- Covers the metal nose plate of a delivery cart, around the foot of its mast, level with the 2 mm mat on the deck behind.
- Nose plate: 456 mm wide, 74 mm deep on the centre line, with a straight rear edge. The front edge is bowed, 16 mm further back at the sides, with 31 mm corners.
- The mast's foot is a flange of 222 x 66 mm with 6 mm corners, centred across the plate, its rear edge in line with the plate's.
- A pull at the mast's head puts about 53 N m on that flange, which must stay tight.
- Spilled drinks, oil and mop water; hands and tools, but no crates.
- One per cart, 300 carts a year.

Rubber under the flange would creep, and the mast would work loose under its 53 N m. So the mat is cut away there and the flange sits on metal.

The cut-out leaves 0.5 mm round the flange. It is open at the rear, because flange and plate end on the same line. What remains is a U with two broad wings and a narrow bridge in front. The bridge is about 8 mm wide in the middle and 4.5 mm near the flange's corners. That is thin, and only the adhesive holds it, but it avoids a bare strip at the cart's front.

I use 2 mm self-adhesive NBR, which resists oil and matches the deck's level. A steel-rule die cuts the whole outline at once; a knife would hardly keep the bridge even.

The part in FreeCAD (millimetres):

```python
"""Nose mat.

The cart's front points to -y. The origin lies on the centre line, 265.5 mm behind the mat's rear edge and level with its underside.
"""

import FreeCAD as App
import Part
from FreeCAD import Vector

HALF_W = 235
SEAM_Z = 184
TOP_Z = 358
WAIST = 4  # flanks and tail draw in toward the seam: draft
NOSE_BOW = 16
CORNER_R = 38
UPPER_NOSE_Y = (-320, -348)  # at the seam, at the deck
UPPER_SHEET = 5
MAT_T = 2
DECK_T = 5
DECK_INSET = UPPER_SHEET + 2  # from the outside of the cart's body to the plate's edge
DECK_TOP = TOP_Z - MAT_T
DECK_Z = DECK_TOP - DECK_T
MAST_FRONT = -324
MAST_BACK = -273
MAST_Y = (MAST_FRONT + MAST_BACK) / 2
FLANGE, FLANGE_R = (222, 66, 6), 6
DECK_SEAM_Y = MAST_Y + FLANGE[1] / 2  # behind it the deck lifts off


def upright_edges(shape):
    return [e for e in shape.Edges if e.BoundBox.ZLength > MAT_T / 2]


# The deck's outline ahead of its seam: a bowed nose and straight flanks
rise = (DECK_Z - SEAM_Z) / (TOP_Z - SEAM_Z)
half_w = HALF_W - WAIST * (1 - rise) - DECK_INSET
nose_y = UPPER_NOSE_Y[0] + rise * (UPPER_NOSE_Y[1] - UPPER_NOSE_Y[0]) + DECK_INSET

front_left = Vector(-half_w, nose_y + NOSE_BOW, 0)
front_right = Vector(half_w, nose_y + NOSE_BOW, 0)
rear_right = Vector(half_w, DECK_SEAM_Y, 0)
rear_left = Vector(-half_w, DECK_SEAM_Y, 0)
outline = Part.Wire([
    Part.Arc(front_left, Vector(0, nose_y, 0), front_right).toShape(),
    Part.LineSegment(front_right, rear_right).toShape(),
    Part.LineSegment(rear_right, rear_left).toShape(),
    Part.LineSegment(rear_left, front_left).toShape(),
])
mat = Part.Face(outline).extrude(Vector(0, 0, MAT_T))
front_corners = [e for e in upright_edges(mat) if e.CenterOfMass.y < DECK_SEAM_Y - 1]
mat = mat.makeFillet(CORNER_R - DECK_INSET, front_corners)

# Cutout around the mast's flange
cut_w, cut_l = FLANGE[0] + 1, 2 * FLANGE[1] + 1
cutout = Part.makeBox(cut_w, cut_l, MAT_T, Vector(-cut_w / 2, DECK_SEAM_Y - cut_l / 2, 0))
cutout = cutout.makeFillet(FLANGE_R + 0.5, upright_edges(cutout))

result = mat.cut(cutout).removeSplitter()
Part.show(result)
```
